A base frame has a levelling foot under the middle of each of its two cross beams. Please design the piece between beam and foot.

Datum: the beam's underside, on the foot's axis. The beam is a tube 100 mm wide with 20 mm corner radii, and the piece is welded to it. The foot's M24 stud turns to set the height and nominally ends 2 mm below the beam. A lock nut 12 mm thick tightens upward against your piece. The stud's hexagon starts 69 mm below the beam, and 10 mm of free thread should remain above it. If the corner feet are slack, one middle foot carries 20 kN. Four are needed a year, for use indoors.

The stud needs a thread, and a 10 mm tube wall would give it too little. I use a block of S235 plate, 30 mm thick, with an M24 thread through it. The stud ends 2 mm short of the beam, so 28 mm of thread carries the load, more than one diameter. Below the block, 39 mm remain down to the hexagon; the 12 mm nut leaves 27 mm of free thread, where 10 mm are asked. The stud can be screwed in by only 2 mm before it meets the beam, so the frame must be levelled upward, starting from the floor's highest point. Raised by 10 mm, it still has 18 mm of thread in the block. Counting half of that thread's cylinder, π × 24 × 18 / 2 = 679 mm², 20 kN shears it with 29 N/mm², which S235 bears easily.

In plan it is 140 × 80 mm with 10 mm corner radii. The long side lies along the beam and spreads 20 kN over 140 mm of it. The short side stays inside the beam's 100 mm width, but the flat between the corner radii is only 60 mm wide, so the long edges stand 2.7 mm off the tube. The piece is therefore welded across its two ends, with a 5 mm fillet along the 60 mm of flat at each. The foot's load presses it against the beam, so these welds only hold it in place and take the nut's torque.

The outline is cut from plate and the hole is made in a jig. It is painted with the frame, after welding.

The part in CadQuery (millimetres):

```python
"""Middle sole. Its underside is at z = 0 and the beam's underside at z = 30; x runs along the beam."""

import cadquery as cq

SOLE_T, MID_SOLE = 30, (140, 80)
FOOT_STUD = 24

result = (
    cq.Workplane("XY")
    .rect(*MID_SOLE)
    .extrude(SOLE_T)
    .edges("|Z")
    .fillet(10)
    .cut(cq.Workplane("XY").circle(FOOT_STUD / 2).extrude(SOLE_T))
)
```
